Two of these seals go into each robot arm, one under each side cover of the lower arm, so 8,000 are cut a year. They keep out dust and water. The casting's rim is 5.5 mm wide; in (y, z) from the shoulder axis, its outer edge runs round arcs of radius 64 at (0, 0), 600 at (-520, 150) and 48 at (0, 345), and a hollow of radius 200 about (-209, 175), joined by tangents. Six M4 screws hold the cover, at (-35, 57), (-2, 166), (-29, 300), (65, 57), (72, 166) and (53, 300). Round each screw the cover has a metal foot, 7.2 mm across, that lands on the casting and fixes the gap at 1 mm. There the casting has a boss, 10 mm across. The two screw holes at z = 166 run right through their bosses into the arm; all six screws are set in thread-locking sealant. The cover is a thin die casting with a 2.5 mm wall.

The screws stand up to 137 mm apart, and further along the rim round the two ends, under a thin cover, so a stiff gasket would bow the cover between them. Closed-cell foam needs only about 0.4 N for each millimetre of rim. I use 1.5 mm sheet, which the feet squeeze by a third, to 1 mm.

It is a flat ring cut in one stroke on a steel-rule die. The band is 4.4 mm wide. Its outer edge stays 0.1 mm inside the casting's, so that it does not show, and its inner edge stays on the 5.5 mm rim.

The six holes are 7.2 mm, to let the feet through to bare metal. Round each screw the band widens into an eye with 3.1 mm of foam round the hole. The casting's boss backs at least 1.4 mm of it, which stops water that creeps down the screw and out under the foot. Water that follows the thread is stopped by the sealant, not by the foam; the two middle screws must never go in without it, as their holes run through into the arm. The piece has no right or wrong face, so one die serves both sides of the arm.

CAD program (CadQuery, mm):

```python
"""Arm gasket, drawn flat and not yet squeezed. Its x and y are the brief's y and z, from the shoulder axis."""

from math import acos, atan2, cos, hypot, pi, sin
import cadquery as cq

LOWER_LENGTH = 345
WALL = 4.5
FOAM = 1.5  # closed-cell foam, under the die-cast covers; their feet leave it GASKET thick, which takes 0.4 N for each mm of rim
ARM_LINE = [(0, 0, 64), (-520, 150, 600), (0, LOWER_LENGTH, 48), (-209, 175, -200)]
ARM_SCREWS = [(-35, 57), (-2, 166), (-29, 300), (65, 57), (72, 166), (53, 300)]
COVER_FOOT = 7.2  # a bare foot under each screw passes the gasket and lands on the casting: it sets the squeeze and earths the cover


def contour(circles, inset=0.0):
    """The outline that runs anticlockwise round circles (u, v, radius), like a belt. A negative radius is a hollow."""
    circles = [(u, v, r - inset) for u, v, r in circles]
    pairs = list(zip(circles, circles[1:] + circles[:1]))
    normals = [atan2(y - v, x - u) - acos((r - s) / hypot(x - u, y - v)) for (u, v, r), (x, y, s) in pairs]
    outline = cq.Workplane("XY")
    for k, (u, v, r) in enumerate(circles):
        first, last = normals[k - 1], normals[k]
        turn = (last - first) % (2 * pi) if r > 0 else -((first - last) % (2 * pi))
        start, middle, end = [(u + r * cos(t), v + r * sin(t)) for t in (first, first + turn / 2, last)]
        outline = outline.lineTo(*start) if k else outline.moveTo(*start)
        outline = outline.threePointArc(middle, end)
    return outline.close()


def gasket(outline, window, screws, hole, thick):
    """A band between two outlines, with an eye round each screw."""
    eyes = cq.Workplane("XY").pushPoints(screws).circle(hole / 2 + 3.1).extrude(thick)
    holes = cq.Workplane("XY").pushPoints(screws).circle(hole / 2).extrude(thick)
    free = window.extrude(thick).cut(eyes)
    return outline.extrude(thick).cut(free).cut(holes)


result = gasket(contour(ARM_LINE, 0.1), contour(ARM_LINE, WALL), ARM_SCREWS, COVER_FOOT, FOAM)
```
